- Takes the torque of a robot's wrist motor to the wheel that rolls the forearm.
- Distances are from the motor's mounting face.
- Motor: 19 mm shaft with a shoulder at 23 and its end at 58; M5 thread in the end; 6 mm key from 25 to 39.
- Wheel: 65 teeth, module 2, from 70 to 88, its axis 92 mm from the shaft's.
- Other wheels, 118 mm across, turn on that same axis between 23 and 60.
- The gear leaves with the motor through a 110 mm opening.
- 5.4 N m continuous, 13 N m peak, reversing; 3,310 rpm in oil.
- We need 1,000 a year.

The wheel lies beyond the shaft's end, so the pinion has to reach past it: the hub grips the shaft, and the teeth stand out from 72 to 88 mm. A 92 mm centre distance against 65 teeth of module 2 gives 27 teeth, 58 mm over the tips.

The hub is 34 mm across. It clears the other wheels by 92 − 59 − 17 = 16 mm.

At peak the teeth push with 13/0.027/cos 20° = 510 N. The weakest section is the groove where the keyway runs out, with 3.7 mm of wall. There the overhang of 37 mm gives about 8 MPa, so the hub could hardly be the problem.

The pitch line runs at 9.4 m/s, which wants hard, smooth flanks: 16MnCr5, turned, hobbed with stock on the flanks, case-hardened, ground in the bore, then honed on the flanks to grade 6, as hardening warps the teeth. The model shows them finished. An M5 screw through the end pulls the bore's floor against the shaft, and the key drives.

The model, in FreeCAD:

```python
"""Roll pinion."""

import math
import FreeCAD as App
import Part
from FreeCAD import Vector

EDGE = 0.4  # chamfer on turned and cut edges
KEY_WIDTH, KEY_DEPTH = 6, 2.8  # keyway of the 19 bore: width, depth in the hub
MOTOR_KEY = 14  # length of the shaft's key
BACKLASH = 0.05  # off each finished tooth, so 0.1 in a mesh

MODULE, COUNT = 2, 27
TEETH_START, TEETH_END = 72, 88
START = 24
HUB_D = 34
BORE_D, BORE_END = 19, 58
SCREW_D = 5.5


def polar(radius, angle):
    return Vector(radius * math.cos(math.radians(angle)), radius * math.sin(math.radians(angle)), TEETH_START)


def rod(d, start, end):
    return Part.makeCylinder(d / 2, end - start, Vector(0, 0, start))


def flank():
    """(radius, angle from the middle of the gap) up one hobbed flank: the trochoid of the hob's tip, then the involute."""
    m, r, pressure = MODULE, MODULE * COUNT / 2, math.radians(20)
    tip, half = 0.25 * m, math.pi * m / 4 + BACKLASH / 2
    line = []
    for a in map(math.radians, (90, 60, 42, 30, 23)):
        u = half - m * math.tan(pressure) - tip / math.cos(pressure) + tip * math.cos(a)
        v = m + tip * math.sin(a)
        along = v / math.tan(a)
        line.append((math.hypot(along, r - v), math.atan2(along, r - v) + (u - along) / r))

    def involute(a):
        return math.tan(a) - a

    low = max(line[-1][0] + 0.25 * m, r * math.cos(pressure) + 0.1 * m)
    for k in range(6):
        radius = low + (r + m - low) * k / 5
        line.append((radius, half / r + involute(math.acos(r * math.cos(pressure) / radius)) - involute(pressure)))
    return [(radius, math.degrees(angle)) for radius, angle in line]


def spline(points):
    curve = Part.BSplineCurve()
    curve.interpolate(points)
    return curve.toShape()


def hob():
    side, step, edges = flank(), 360 / COUNT, []
    for k in range(COUNT):
        up = [polar(r, k * step + a) for r, a in side]
        down = [polar(r, (k + 1) * step - a) for r, a in side[::-1]]
        edges += [
            spline(up),
            Part.LineSegment(up[-1], down[0]).toShape(),
            spline(down),
            Part.LineSegment(down[-1], polar(side[0][0], (k + 1) * step + side[0][1])).toShape(),
        ]
    return Part.Face(Part.Wire(edges)).extrude(Vector(0, 0, TEETH_END - TEETH_START))


# hub with a chamfered end, and the teeth
hub = Part.makeCone(HUB_D / 2 - EDGE, HUB_D / 2, EDGE, Vector(0, 0, START))
hub = hub.fuse(rod(HUB_D, START + EDGE, TEETH_START))
gear = hub.fuse(hob()).removeSplitter()

# stepped bore
gear = gear.cut(rod(BORE_D, START, BORE_END))
gear = gear.cut(Part.makeCone(BORE_D / 2 + EDGE, BORE_D / 2, EDGE, Vector(0, 0, START)))
gear = gear.cut(rod(SCREW_D, START, TEETH_END))

# the groove in which the keyway of a blind bore runs out
relief = START + MOTOR_KEY + 2
gear = gear.cut(rod(BORE_D + 2 * KEY_DEPTH + 2, relief, relief + 6))

# keyway
gear = gear.cut(Part.makeBox(BORE_D / 2 + KEY_DEPTH, KEY_WIDTH, relief - START, Vector(0, -KEY_WIDTH / 2, START)))

result = gear.removeSplitter()
Part.show(result)
```
